This case closes a wheel drive's gears in grease and carries its motor. Give x and height from the axle, depth from the side plate's joint face. Gears, over their teeth: 53 mm at x = 0, 45 at 35.5, 29 at 70.5. The first two run in bearings 32 × 7 and 28 × 7, at depth 22 to 29. The motor at 70.5 has a 50 × 3 pilot, 1.5 mm O-ring, 14 mm shaft 30 long and four M5 screws on 70. The side plate, 70 high, has M5 threads at (±36, ±29) and 4 mm dowels at (92, ±30). An end wall at x = 102 brings M6 screws at ±21 and 6 mm dowels at ±29.5, depth 16, with up to 4.9 kN and 350 N m. A 2 mm cable plate, 53.4 wide, enters the underside from the motor side by 10.7, with M4 screws at x = ±14, depth 29. Yearly: 800.

The case is also a corner of the structure, so it is a solid C45 block, 144 × 70 × 34 mm, milled from both faces.

Three overlapping round pockets, 22 mm deep, give the gears 1.5 to 2.5 mm all round and leave 7 mm of wall above the largest. The 12 mm floor holds the bearing seats, each 0.3 mm deeper than its bearing so that closing the case loads neither. Reliefs behind them clear the inner rings. On the motor side are a 50 mm pilot bore, an O-ring seat and four M5 threads.

At the end face, 350 N m over dowels 59 mm apart is 6 kN each. They enter 9 mm deep: the lower hole is round and takes the weight, the upper is an upright slot 0.3 mm longer than wide, so that any wall fits. The case is reamed together with its side plate. A seat 5 mm deep in the underside takes the cable plate and its screw heads.

The model, in FreeCAD:

```python
"""Gear case. z = 0 is the face for the motor and z = 34 the joint face; the axle is the Z axis, and Y points down."""

import math
import FreeCAD as App
import Part
from FreeCAD import Vector

LEAD = 0.5  # lead-in chamfer of seats, spigots and shaft ends
BREAK = 0.3  # chamfer of small holes
DRILL_POINT = 140
# ISO 4762 screws: d, pitch
M4 = (4, 0.7)
M5 = (5, 0.8)
M6 = (6, 1)
M5_CLEAR = 5.5
M5_SINK_D = 9.5
REAM_ROOM = 1
REAM_STOCK = 0.2


def polar(r, angle):
    return (r * math.cos(math.radians(angle)), r * math.sin(math.radians(angle)))


def bolt_circle(d, count, start=0):
    return [polar(d / 2, start + k * 360 / count) for k in range(count)]


def corners(x, y):
    return [(x, y), (-x, y), (-x, -y), (x, -y)]


def tip_d(gear):
    module, teeth = gear
    return module * (teeth + 2)


def centres(a, b):
    module, teeth = a
    return module * (teeth + b[1]) / 2


SMALL_DOWEL_D = 4
DOWEL_SLOT_RUN = 0.3  # between the centres of its round ends
BOX_L = 236
BOX_W = 248
BOX_H = 70
WALL_T = 16
WALL_X = BOX_L / 2 - WALL_T
SIDE_T = 16
SIDE_Y = BOX_W / 2 - SIDE_T
WALL_SCREW_RISE = 21
CASE_SCREW_Y = 92
WALL_THREAD = (M6, 12.5)  # screw, depth
WALL_DOWEL_RISE = 29.5  # two dowels take the wheel's moment at each corner of the box: in the gear case at the motor's end, in the side plate at the other
SIDE_DOWEL = (6, 9.5)  # d, depth
WALL_SLOT_W = 6.02  # within 0.015
EDGE_THREAD = (M4, 8)
# gears: module, teeth
MOTOR_PINION = (1, 27)
COUNTER_GEAR = (1, 43)
COUNTER_PINION = (1, 20)
INPUT_GEAR = (1, 51)
COUNTER_X = centres(INPUT_GEAR, COUNTER_PINION)
MOTOR_X = COUNTER_X + centres(COUNTER_GEAR, MOTOR_PINION)
# bearings: d, width
GEAR_BEARING = (28, 7)  # 6902 on the countershaft: 40,000 h at the rated torque
INPUT_BEARING = (32, 7)  # 6804
GEAR_FLOAT = 0.3  # end play of the shafts, so that closing the case does not load their bearings
MOTOR_PILOT_D = 50
MOTOR_PILOT_H = 3
MOTOR_PCD = 70
MOTOR_SCREWS = [(MOTOR_X + x, y) for x, y in bolt_circle(MOTOR_PCD, 4, 45)]
MOTOR_THREAD = (M5, 6.5)
ORING_SEAT_D = 54
ORING_SEAT_DEPTH = 1.2
CASE_T = 34
CASE_Y = SIDE_Y - CASE_T
CASE_BACK = 42  # how far it reaches past the axle
CASE_FLOOR = 12
CASE_ROOM = CASE_T - CASE_FLOOR
CASE_POCKETS = [(0, tip_d(INPUT_GEAR) + 3), (COUNTER_X, tip_d(COUNTER_GEAR) + 3), (MOTOR_X, tip_d(MOTOR_PINION) + 5)]
CASE_PILOT_DEPTH = MOTOR_PILOT_H + 0.5
GEAR_SEATS = [(0, INPUT_BEARING, 27), (COUNTER_X, GEAR_BEARING, 20)]  # x, bearing, and the relief that clears its inner ring
RELIEF_DEPTH = 0.6
CASE_SCREWS = corners(36, 29)
CASE_SINK = 11
CASE_DOWELS = [(92, 30), (92, -30)]
CASE_DOWEL = (SMALL_DOWEL_D, 7)
CASE_END_DOWELS = [(WALL_X, s * WALL_DOWEL_RISE, CASE_SCREW_Y - CASE_Y) for s in (1, -1)]
BRIDGE_SEAT_DEPTH = 5
BRIDGE_SEAT_R = 11
BRIDGE_SEAT_RUN = 32
BRIDGE_SCREW_X = 14
BRIDGE_SCREW_INSET = 5


def turned(points):
    """A half section of points (radius, z), revolved about Z."""
    outline = [Vector(r, 0, z) for r, z in points]
    face = Part.Face(Part.makePolygon(outline + outline[:1]))
    return face.revolve(Vector(0, 0, 0), Vector(0, 0, 1), 360)


def blind(d, depth, drill_d, drill_depth, lead):
    """A blind hole below z = 0 that ends in its pilot drill's point."""
    point = drill_d / 2 / math.tan(math.radians(DRILL_POINT / 2))
    mouth = [(d / 2 + lead, 0), (d / 2, -lead)] if lead else [(d / 2, 0)]
    return turned([(0, 0), *mouth, (d / 2, -depth), (drill_d / 2, -depth), (drill_d / 2, -drill_depth), (0, -drill_depth - point)])


def tapped(thread):
    """A blind thread, drilled two pitches deeper."""
    (d, pitch), depth = thread
    return blind(d, depth, d - pitch, depth + 2 * pitch, 0)


def reamed(hole):
    """A blind reamed hole, drilled REAM_ROOM deeper."""
    d, depth = hole
    return blind(d, depth, d - REAM_STOCK, depth + REAM_ROOM, BREAK)


def slot(run, width, depth):
    """A slot along X below z = 0; run is between the centres of its round ends."""
    x, r = run / 2, width / 2
    outline = [
        Part.LineSegment(Vector(-x, -r, 0), Vector(x, -r, 0)),
        Part.Arc(Vector(x, -r, 0), Vector(x + r, 0, 0), Vector(x, r, 0)),
        Part.LineSegment(Vector(x, r, 0), Vector(-x, r, 0)),
        Part.Arc(Vector(-x, r, 0), Vector(-x - r, 0, 0), Vector(-x, -r, 0)),
    ]
    return Part.Face(Part.Wire([g.toShape() for g in outline])).extrude(Vector(0, 0, -depth))


def slotted(hole, width):
    """A dowel's hole, opened to a short slot along X."""
    return reamed(hole).fuse(slot(DOWEL_SLOT_RUN, width, hole[1])).removeSplitter()


def seat(d, depth, lead=LEAD):
    """A flat-bottomed seat below z = 0, with its lead-in."""
    return turned([(0, 0), (d / 2 + lead, 0), (d / 2, -lead), (d / 2, -depth), (0, -depth)])


def from_above(points, z):
    return [App.Placement(Vector(x, y, z), App.Rotation()) for x, y in points]


def from_below(points, z):
    return [App.Placement(Vector(x, y, z), App.Rotation(Vector(1, 0, 0), 180)) for x, y in points]


def from_side(points, normal):
    return [App.Placement(Vector(*point), App.Rotation(Vector(0, 0, 1), Vector(*normal))) for point in points]


def cut_at(body, tool, places):
    for place in places:
        body = body.cut(tool.transformed(place.toMatrix()))
    return body


case = Part.makeBox(CASE_BACK + WALL_X, BOX_H, CASE_T, Vector(-CASE_BACK, -BOX_H / 2, 0))
for x, d in CASE_POCKETS[:-1]:
    case = case.cut(Part.makeCylinder(d / 2, CASE_ROOM, Vector(x, 0, CASE_FLOOR)))
for x, (bearing_d, bearing_width), relief_d in GEAR_SEATS:
    case = cut_at(case, seat(bearing_d, bearing_width + GEAR_FLOAT), from_above([(x, 0)], CASE_FLOOR))
    relief = bearing_width + RELIEF_DEPTH
    case = case.cut(Part.makeCylinder(relief_d / 2, relief, Vector(x, 0, CASE_FLOOR - relief)))

# the motor's pocket goes right through
for d, depth in [(CASE_POCKETS[-1][1], CASE_T), (MOTOR_PILOT_D, CASE_PILOT_DEPTH), (ORING_SEAT_D, ORING_SEAT_DEPTH)]:
    case = case.cut(Part.makeCylinder(d / 2, depth, Vector(MOTOR_X, 0, 0)))
case = cut_at(case, tapped(MOTOR_THREAD), from_below(MOTOR_SCREWS, 0))
for x, y in CASE_SCREWS:
    case = case.cut(Part.makeCylinder(M5_CLEAR / 2, CASE_T, Vector(x, y, 0)))
    case = case.cut(Part.makeCylinder(M5_SINK_D / 2, CASE_SINK, Vector(x, y, 0)))
case = cut_at(case, reamed(CASE_DOWEL), from_above(CASE_DOWELS, CASE_T))

wall_screws = [(WALL_X, s * WALL_SCREW_RISE, CASE_SCREW_Y - CASE_Y) for s in (1, -1)]
case = cut_at(case, tapped(WALL_THREAD), from_side(wall_screws, (1, 0, 0)))
case = cut_at(case, reamed(SIDE_DOWEL), from_side(CASE_END_DOWELS[:1], (1, 0, 0)))
along_y = App.Rotation(Vector(0, 1, 0), Vector(0, 0, 1), Vector(1, 0, 0), "ZXY")
case = cut_at(case, slotted(SIDE_DOWEL, WALL_SLOT_W), [App.Placement(Vector(*CASE_END_DOWELS[1]), along_y)])

bridge_seat = slot(BRIDGE_SEAT_RUN, 2 * BRIDGE_SEAT_R, BRIDGE_SEAT_DEPTH)
case = cut_at(case, bridge_seat, from_side([(0, BOX_H / 2, 0)], (0, 1, 0)))
bridge_screws = [(s * BRIDGE_SCREW_X, BOX_H / 2 - BRIDGE_SEAT_DEPTH, BRIDGE_SCREW_INSET) for s in (1, -1)]
case = cut_at(case, tapped(EDGE_THREAD), from_side(bridge_screws, (0, 1, 0)))

result = case.removeSplitter()
Part.show(result)
```
